Please design the holder for a bumper switch in an indoor robot: two per robot, 400 a year.

Datum: the base plate's top, below the rear end of the bumper's 8 mm pin. The pin's axis is 23 mm up, and its end moves back 6 mm when the bumper is hit. The microswitch, 20 × 10 × 6.4 mm, stands upright with its 36 mm spring lever hanging down behind the pin. It bears on a vertical face 4.8 mm to one side of the pin's axis. Its two 2.2 mm tapping screws are 44.25 and 53.75 mm up, and 14.4 mm behind the pin's end.

The plate has two M4 threads level with those screws, 20.8 and 32.8 mm to the same side of the axis. The switch must trip after 1.5 mm of pin travel, and is set at assembly along the pin's direction. The lever pushes with only a few newtons.

The forces are tiny; what counts is setting the switch to a fraction of a millimetre and keeping it there. An L of 1.9 mm aluminium sheet, laser cut and bent once, does that.

The foot is 36 mm long and takes both M4 screws in slots 4.5 mm wide with 3 mm between end centres. They run in the pin's direction, so the switch can move 1.5 mm either way from its nominal place. Two screws 12 mm apart keep the bracket from turning once they are tight. They do not keep it square while they are loose: one slot can slide forward and the other back, which lets it turn by about 15°, and each degree moves the lever by about 0.4 mm. So it must be held square to the pin while it is set and tightened, and the trip point checked again afterwards.

The upright is 59 mm high and 16 mm wide, which leaves about 5 mm above the upper switch screw. The tapping screws cut their own thread in 1.7 mm pilot holes, so no nuts are needed behind the switch. The foot's free corners are rounded to 3 mm.

CAD program (build123d, mm):

```python
"""Switch bracket. z = 0 is the base plate's top. The origin is 14.4 behind the pin's end and 4.8 beside its axis; x runs forward along the pin, y toward the pin's axis."""

import math
from build123d import *

SIDES = (-1, 1)
SHEET = 1.9
SWITCH_BRACKET, SWITCH_PILOT, ADJUST = (16, 36, 59), 1.7, 3  # width, foot, height; the length of adjusting slots between centres


def at(point, z=(0, 0, 1), x=None):
    return Plane(origin=point, x_dir=x, z_dir=z).location


def spots(points, z, up=1):
    """Places on a level face; up is the side that the screw's head is on."""
    return [at((x, y, z), (0, 0, up), (1, 0, 0)) for x, y in points]


def pair(x, y=0):
    return [(i * x, y) for i in SIDES]


def on(frames, places):
    return [f * p for f in frames for p in places]


def drill(places, d, origin=Location(), reach=6):
    """Holes in the piece that is being built, which stands at origin."""
    with Locations(*[origin.inverse() * p for p in places]):
        Cylinder(d / 2, 2 * reach, mode=Mode.SUBTRACT)


def slots(places, origin=Location(), reach=15):
    """Adjusting slots for M4 screws, along each place's x."""
    with Locations(*[origin.inverse() * p for p in places]):
        Box(ADJUST, CLEAR[4], 2 * reach, mode=Mode.SUBTRACT)
        with Locations(*pair(ADJUST / 2)):
            Cylinder(CLEAR[4] / 2, 2 * reach, mode=Mode.SUBTRACT)


def flange(middle, heading, width, angle, length, t, round_r=3):
    """A flange on the edge of a sheet that lies on z = 0: outward at that heading, up or down by that angle, inside radius t, with a flat of that length."""
    way = math.copysign(1, angle)
    edge = Pos(*middle, t / 2) * Rot(0, 0, heading)
    hinge = Axis((0, 0, 1.5 * t * way), (0, -way, 0))
    with BuildPart() as bend:
        with BuildSketch(Plane.YZ):
            Rectangle(width, t)
        revolve(axis=hinge, revolution_arc=abs(angle))
    with BuildPart() as leg:
        Box(length, width, t, align=(Align.MIN, Align.CENTER, Align.CENTER))
        if round_r:
            fillet(leg.edges().filter_by(Axis.Z).group_by(Axis.X)[-1], round_r)
    return [edge * bend.part.solid(), edge * leg.part.solid().rotate(hinge, abs(angle))]


CLEAR = {2: 2.4, 2.2: 2.6, 3: 3.4, 4: 4.5, 5: 5.5, 6: 6.6}
SWITCH_SEAT = at((0, 0, SWITCH_BRACKET[2] - 10), (0, 1, 0), (0, 0, -1))
SWITCH_FOOT_HOLES = spots([(0, -16), (0, -28)], 0)
SWITCH_HOLES = spots(pair(4.75), 0)


def angle_bracket(width, foot, height):
    """An L of sheet: the foot runs toward -y, the upright's far face is y = 0."""
    with BuildPart() as bracket:
        with Locations((0, -2 * SHEET)):
            Box(width, foot - 2 * SHEET, SHEET, align=(Align.CENTER, Align.MAX, Align.MIN))
        fillet(bracket.edges().filter_by(Axis.Z).group_by(Axis.Y)[0], 3)
        add(flange((0, -2 * SHEET), 90, width, 90, height - 2 * SHEET, SHEET))
    return bracket.part


with BuildPart() as bracket:
    add(angle_bracket(*SWITCH_BRACKET))
    slots(SWITCH_FOOT_HOLES)
    drill(on([SWITCH_SEAT], SWITCH_HOLES), SWITCH_PILOT)

result = bracket.part
```
